This rail carries the left feet of a small engine, and a belt guard beside it.

- Datum: the rail's middle, at the engine feet's underside, on the inner face of two posts.
- The posts are 40 mm square, centred at ±465 mm. The rail is welded to their inner faces.
- Engine feet: two M12 bolts at ±125 mm, 30 mm inward from the posts' faces, with nuts below.
- Belt guard: two studs butt against the rail from outside, at -135 and +215 mm, 28 mm below the feet. An M8 bolt goes into each from inside.
- Load: up to 1,000 N down on each foot, from engine weight, belt pull and shocks.
- Vibration, oil and rain.
- 2 a year.

The feet need a level face and the guard an upright one, so an equal angle does both. I use 50 x 50 x 6 in S235, sawn to 970 mm so that it ends flush with the outer faces of the posts. The upright leg lies against the posts and is welded there. The level leg points inward under the engine.

The weakest section is at the guard's hole at -135 mm, 330 mm from the nearer post's centre. Bending there is 1,000 x 330 = 330 N m on a modulus of 3,280 mm³, which gives 101 MPa.

The level leg gets two 13.5 mm holes, and the upright leg two 9 mm holes. All four are plain clearance holes, because the feet have nuts and the studs their own threads.

The part in build123d (millimetres):

```python
"""Left bearer."""

import math
from functools import cache
from build123d import *

def sin(angle):
    return math.sin(math.radians(angle))


def cos(angle):
    return math.cos(math.radians(angle))


def tan(angle):
    return math.tan(math.radians(angle))


CLEAR = {4: 4.5, 5: 5.5, 6: 6.6, 8: 9, 10: 11, 12: 13.5, 16: 17.5, 20: 21, 24: 24.5}
ENGINE_X = 170
CRANK_AT = (90, 1260)
ENGINE_DROP = 120
ENGINE_BOLTS = [(ENGINE_X + x, CRANK_AT[0] + y) for x in (-155, 155) for y in (-125, 125)]
GUARD_STUD_Y = (-45, 305)
GUARD_STUD_Z = 1112
UPRIGHT, UPRIGHT_X, UPRIGHT_Y, BEARER = (40, 40, 4, 5), 205, 465, (50, 50, 6)  # from the engine's middle
ENGINE_BED = CRANK_AT[1] - ENGINE_DROP


def route(points, radii=0, close=False):
    """Lines through the points, with an arc in each corner that has a radius."""
    points = [Vector(p) for p in points]
    radii = radii if isinstance(radii, (list, tuple)) else [radii] * len(points)
    corners = []
    for k, (p, r) in enumerate(zip(points, radii)):
        if not r or not close and k in (0, len(points) - 1):
            corners.append((p, None, p))
            continue
        a, b = (points[k - 1] - p).normalized(), (points[(k + 1) % len(points)] - p).normalized()
        half = a.get_angle(b) / 2
        corners.append((p + a * (r / tan(half)), p + (a + b).normalized() * (r / sin(half) - r), p + b * (r / tan(half))))
    edges = []
    for k, (start, middle, end) in enumerate(corners):
        if middle is not None:
            edges.append(Edge.make_three_point_arc(start, middle, end))
        following = corners[(k + 1) % len(corners)][0]
        if (close or k < len(corners) - 1) and (following - end).length > 1e-6:
            edges.append(Edge.make_line(end, following))
    return Wire(edges)


def outline(points):
    """A flat face through (x, y) or (x, y, corner radius)."""
    if sum(a[0] * b[1] - b[0] * a[1] for a, b in zip(points, [*points[1:], points[0]])) < 0:
        points = points[::-1]
    return Face(route([p[:2] for p in points], [p[2] if len(p) > 2 else 0 for p in points], close=True))


def bore(d, start, end):
    """Takes a round hole out of the piece that is being built."""
    way = Vector(end) - Vector(start)
    add(Solid.make_cylinder(d / 2, way.length, Plane(start, z_dir=way)), mode=Mode.SUBTRACT)


def sawn(section, length, start=0, end=0):
    """A length of stock along z, its ends mitred: a positive mitre lies further along z on the +x side."""
    with BuildPart() as piece:
        extrude(Pos(0, 0, -100) * section, length + 200, dir=(0, 0, 1))
        split(bisect_by=Plane((0, 0, 0), z_dir=(-sin(start), 0, cos(start))), keep=Keep.TOP)
        split(bisect_by=Plane((0, 0, length), z_dir=(-sin(end), 0, cos(end))), keep=Keep.BOTTOM)
    return piece.part


BEARER_L, BEARER_X = 2 * UPRIGHT_Y + UPRIGHT[0], UPRIGHT_X - UPRIGHT[0] / 2


@cache
def make_bearer():
    w, h, wall = BEARER
    with BuildPart() as bearer:
        add(sawn(outline([(0, 0), (w, 0), (w, wall), (wall, wall), (wall, h), (0, h)]), BEARER_L))
        for x, y in ENGINE_BOLTS[2:]:
            bore(CLEAR[12], *((BEARER_X + ENGINE_X - x, v, BEARER_L / 2 + y - CRANK_AT[0]) for v in (0, wall)))
    return bearer.part


@cache
def make_guard_bearer():
    """The left bearer also carries the belt guard.

    z runs along the rail from its end at -485 mm, so the brief's datum lies at z = 485.
    x points inward from the posts' faces, and y down from the feet's underside.
    """
    with BuildPart() as bearer:
        add(make_bearer())
        for y in GUARD_STUD_Y:
            bore(CLEAR[8], *((v, ENGINE_BED - GUARD_STUD_Z, BEARER_L / 2 + y - CRANK_AT[0]) for v in (0, BEARER[2])))
    return bearer.part


result = make_guard_bearer()
```
